Please design the top panel of a blotter's lid. Datum: centre of its underside, x right, y back, in mm.

Below hangs an electrode plate, 216 square, with a 6x12 stud (flange 7.5x1) up through the panel at (70,71), sealed by an O-ring 6x1.5. Eight retainers hold it with M3 screws entering 6, at (±111,±100), ±(111,-7), ±(7,111). A ring, 19 across, is cemented on top round the stud.

The panel slides down three 9.5 studs at (-130,±130) and (128,0); knobs there press with up to 100 N, 200 N in all, onto a stack 200 square. A 14 mm collar and a 10 mm lead grip pass through at (-81,-130). Skirts 6 thick, flush with the edges, must clear a base 276 square by 1.

Buffer with 20% methanol; 4 to 40 °C; 300 a year.

The panel insulates, spreads the knob load and takes cement, so it is cast acrylic, milled from both sides, annealed against crazing, and polished.

Width follows the base: 276 plus 1 mm of gap and 6 mm of skirt on each side gives 290 mm. Thickness is 10 mm, so that blind M3 holes 8 mm deep hold 6 mm of screw and keep 2 mm of wall above.

The stud holes are 10.5 mm, about 0.5 mm clear all round, with 1 mm chamfers below to find the studs. The 16 mm hole clears the collar by 1 mm. An 8.4 mm seat, 3.2 mm deep, takes the plate stud's flange and squeezes the O-ring by 20%.

A step 1 mm deep round the underside locates the skirts for cementing, and a spot face of 19.2 mm locates the ring. The corners and top edges are rounded to 3 mm.

CAD program (CadQuery, mm):

```python
"""Lid top."""

import cadquery as cq

LID_W, LID_R = 290, 3
LID_T = 10
SKIRT_T = 6
REBATE, SPOT_DEPTH, SPOT_PLAY = 1, 0.5, 0.2  # they locate the skirts' inner faces and the boss for cementing
GUIDE_D, WELL_D = 10.5, 16
GUIDE_LEAD = 1  # chamfer that leads the lid onto the studs
BOSS_D = 19
SCREW_LINE = 111
SCREW_END = 100
SCREW_STAGGER = 7
SCREW_D = 3
SCREW_HOLE = 8
CATHODE_SCREWS = [(s * x, s * y) for s in (1, -1) for x, y in (
    (SCREW_LINE, SCREW_END), (SCREW_LINE, -SCREW_STAGGER), (SCREW_LINE, -SCREW_END), (SCREW_STAGGER, SCREW_LINE))]
STUD_CORNER, STUD_SIDE = 130, 128
STUDS = [(-STUD_CORNER, -STUD_CORNER), (-STUD_CORNER, STUD_CORNER), (STUD_SIDE, 0)]
ANODE_AT, CATHODE_AT = (-81, -130), (70, 71)
SHANK_HOLE = 6.2
WELD_FLANGE_T = 1
SEAT_D = 8.4
SEAT_DEPTH = 2.2
WELD_SEAT_DEPTH = SEAT_DEPTH + WELD_FLANGE_T

rebate = (
    cq.Workplane("XY")
    .rect(LID_W, LID_W)
    .rect(LID_W - 2 * SKIRT_T, LID_W - 2 * SKIRT_T)
    .extrude(REBATE)
)

lid = (
    cq.Workplane("XY")
    .box(LID_W, LID_W, LID_T, centered=(True, True, False))
    .edges("|Z or >Z").fillet(LID_R)
    .cut(rebate)
)

# Stud guides, chamfered on the underside
lid = (
    lid.faces(">Z").workplane(origin=(0, 0, 0))
    .pushPoints(STUDS).hole(GUIDE_D)
    .faces("<Z").edges("%CIRCLE").chamfer(GUIDE_LEAD)
)

# Boss spot, cathode shank and anode well, from the top
lid = (
    lid.faces(">Z").workplane(origin=(0, 0, 0))
    .pushPoints([CATHODE_AT]).circle((BOSS_D + SPOT_PLAY) / 2).cutBlind(-SPOT_DEPTH)
    .pushPoints([CATHODE_AT]).hole(SHANK_HOLE)
    .pushPoints([ANODE_AT]).hole(WELL_D)
)

# Weld seat and blind screw holes, from the underside
lid = (
    lid.copyWorkplane(cq.Workplane("XY"))
    .pushPoints([CATHODE_AT]).circle(SEAT_D / 2).cutBlind(WELD_SEAT_DEPTH)
    .pushPoints(CATHODE_SCREWS).circle(SCREW_D / 2).cutBlind(SCREW_HOLE)
)

result = lid
```
